A small desktop machine of up to 1.5 kg needs a removable bottom. It comes off whenever a drive rope is replaced, and cooling air enters through it. One piece is made.

Requirements, in mm from the housing's outer left front corner:
- The housing is 116 wide and 186 long. Its side walls are 113 apart inside and reach 1.5 below the two end lips against which the bottom lies.
- M3 threads in the lips at (32, 7), (84, 7), (8.5, 179) and (107.5, 179); their positions may be off by 0.3.
- Four rubber feet, 10 across, are stuck on at x 10 and 106, y 10 and 168.
- Three motors stand above x 10 to 94, y 38 to 78, and give off 10 W in all, without a fan.
- No finger may get in.

Nothing here needs a bend: the lips carry the plate at both ends, so a flat laser-cut sheet is enough. I use 5052 aluminium, which needs no paint. At 1.5 mm thick it ends flush with the side walls.

The outline is 112 × 181 mm with 3 mm corners, which leaves 0.5 mm to each side wall. The four screw holes are 3.8 mm, so each M3 screw has 0.4 mm of play all round for the threads' 0.3 mm error.

Ten slots, 4 mm wide and 30 long, lie across the motors' width between y 25 and 55. Together they open about 1,170 mm² for the air, yet each is too narrow for a finger. The 9 mm pitch leaves 5 mm of metal between them, and the slots stay clear of the feet.

The part in build123d (millimetres):

```python
"""Floor."""

from build123d import *

CLEAR_M3 = 3.4
BOX_W = 116
BOX_L = 186
FLOOR_T = 1.5
FLOOR_SCREWS = [(x, y) for inset, y in ((32, 7), (8.5, BOX_L - 7)) for x in (inset, BOX_W - inset)]
FLOOR_INSET = (2, 2.5)
VENT_W, VENT_L, VENT_PITCH, VENT_COUNT, VENT_Y = 4, 30, 9, 10, 40

with BuildPart() as floor:
    with BuildSketch():
        with Locations((BOX_W / 2, BOX_L / 2)):
            RectangleRounded(BOX_W - 2 * FLOOR_INSET[0], BOX_L - 2 * FLOOR_INSET[1], 3)
        with Locations(FLOOR_SCREWS):
            Circle(CLEAR_M3 / 2 + 0.2, mode=Mode.SUBTRACT)
        with Locations((BOX_W / 2, VENT_Y)), GridLocations(VENT_PITCH, 0, VENT_COUNT, 1):
            SlotOverall(VENT_L, VENT_W, rotation=90, mode=Mode.SUBTRACT)
    extrude(amount=FLOOR_T)

result = floor.part
```
